A blower's air filter has to hang on the back of a crane's column. Please design the piece between the two.

The filter is a welded steel can, 150 mm in diameter with a 2 mm wall. Take its underside as datum. The wall rises from 6 to 191 mm, where a wider rim begins. The can's axis must stand 81 mm from the column's flat face, so that its ports line up with the hose. The column is 140 mm wide and has M6 threads in its 6 mm wall, on the centreline, at 30 and 80 mm below the datum. Filter, lid and hoses weigh about 60 N. The can is opened from above for cleaning, while it stays on the column. Dusty indoor air; 60 a year.

The can's side is 81 − 75 = 6 mm from the column, so a flat 6 mm plate fills the gap exactly and sets the ports' distance without a bracket or a bend. It is laser-cut from S235, welded to the can and painted with it.

The plate is 60 mm wide and 275 long. Its upper part runs along the can's wall to 175 mm and stays 16 mm below the rim. The round can touches the flat plate only along the centreline. At the plate's edges the gap is 6.3 mm, so no weld can run up the sides. Instead there are two welds, one on the plate's top edge and one under the can's floor, each about 24 mm long, where the gap is under 1 mm. They are 175 mm apart, so the weight pulls the upper one with only 60 N × 75 mm / 175 mm = 26 N. Its lower part reaches 100 mm below the can. There the two 6.6 mm holes are open to a spanner, with the can in place.

The weight acts 81 mm out: 60 N × 81 mm = 4.9 N·m. Across a hole the plate has 53 x 6 mm left, which gives 15 MPa. The screws, 50 mm apart, share this as about 100 N of pull. The corners are rounded to 10 mm.

CAD program (build123d, mm):

```python
"""Filter strap, drawn flat: y points up from the can's underside. FILTER_Z (that underside) and FILTER_SCREW_ZS are heights above the floor."""

from build123d import *

FILTER_Z = 640
FILTER_H = 185
FILTER_PLATE_T = 6
FILTER_SCREW_ZS = (560, 610)

low, high = FILTER_SCREW_ZS[0] - 20, FILTER_Z + FILTER_H - 10
with BuildPart() as part:
    with BuildSketch():
        with Locations((0, (low + high) / 2 - FILTER_Z)):
            RectangleRounded(60, high - low, 10)
        with Locations(*((0, z - FILTER_Z) for z in FILTER_SCREW_ZS)):
            Circle(3.3, mode=Mode.SUBTRACT)
    extrude(amount=FILTER_PLATE_T)

result = part.part
```
